A chain sheave at the top of a forklift mast turns on this part, which stands still between two cheek plates.

From the first cheek's outer face:
- Cheeks: 10 mm thick, 42 mm apart, so 62 mm over both; holes 30.25 mm.
- The sheave's bush has a bore of 30.03 mm and is 30 mm long, in the middle.
- An M6 set screw in each cheek presses on the part and keeps it from turning.
- The chain loads the sheave with up to 35 kN.
- Beyond the first cheek a fixed block passes at 20 mm and, on the mast's left side, the screw head of a fixed hose clamp at 7.7 mm; beyond the second, a moving plate passes at 11 mm.
- It must come out for service from one side.
- Rain and dirt. 120 a year.

I turn a headed pin from quenched and tempered 42CrMo4 and blacken it. Its diameter is 29.95 mm, a running fit in the bush. The cheeks hold it 52 mm apart, centre to centre, and the bush spreads 35 kN over 30 mm, so it bends with 17.5 kN × 18.5 mm = 324 N m, or 123 MPa. The bush sees 39 MPa.

The head, 40 mm across and 6 thick, goes on the first cheek's side, where the way out is free once the mast is raised. With 0.5 mm of end play it clears the clamp's screw by 1.2 mm, so it must not be made thicker. The other end has only 11 mm, so it gets a circlip groove, not a nut. The groove begins 62.5 mm from the head, which leaves 0.5 mm of play over the cheeks, and the pin ends 7 mm further on, 3.5 mm short of the moving plate. With the mast raised clear of the fixed block, the circlip off and the set screws loosened, it pulls out by its head.

CAD program (build123d, mm):

```python
"""Top sheave pin."""

from build123d import *

CIRCLIP = {16: (15.2, 1, 2.2), 25: (23.9, 1.2, 3), 30: (28.6, 1.5, 3.5), 35: (33, 1.5, 3.9), 40: (37.5, 1.75, 4.4)}  # DIN 471: groove, thickness, width
PIN_HEAD = 6
SHEAVE_PIN = 30
CHEEK_T = 10
SHEAVE_ROOM = 42


def outline(*corners):
    """A polygon through (x, y), or (x, y, radius) where the corner is round."""
    points = [c[:2] for c in corners]
    turn = sum(a[0] * b[1] - b[0] * a[1] for a, b in zip(points, points[1:] + points[:1]))
    with BuildSketch() as shape:
        Polygon(*(points if turn > 0 else points[::-1]), align=None)
        for x, y, radius in (c for c in corners if len(c) == 3):
            fillet(shape.vertices().sort_by_distance((x, y, 0))[0], radius)
    return shape.sketch


def half_section(*corners):
    """An outline of (radius, z), to revolve about Z."""
    return Plane.XZ * outline(*corners)


TOP_PIN_GRIP = SHEAVE_ROOM + 2 * CHEEK_T
d = SHEAVE_PIN
grip = TOP_PIN_GRIP + 0.5

groove, thick, _ = CIRCLIP[d]
r, end = d / 2 - 0.025, grip + 7
with BuildPart() as pin:
    revolve(half_section((0, -PIN_HEAD), (d / 2 + 4, -PIN_HEAD), (d / 2 + 5, 1 - PIN_HEAD), (d / 2 + 5, 0), (r, 0), (r, grip), (groove / 2, grip), (groove / 2, grip + thick + 0.1), (r, grip + thick + 0.1), (r, end - 1.5), (r - 1, end), (0, end)), Axis.Z)

result = pin.part
```
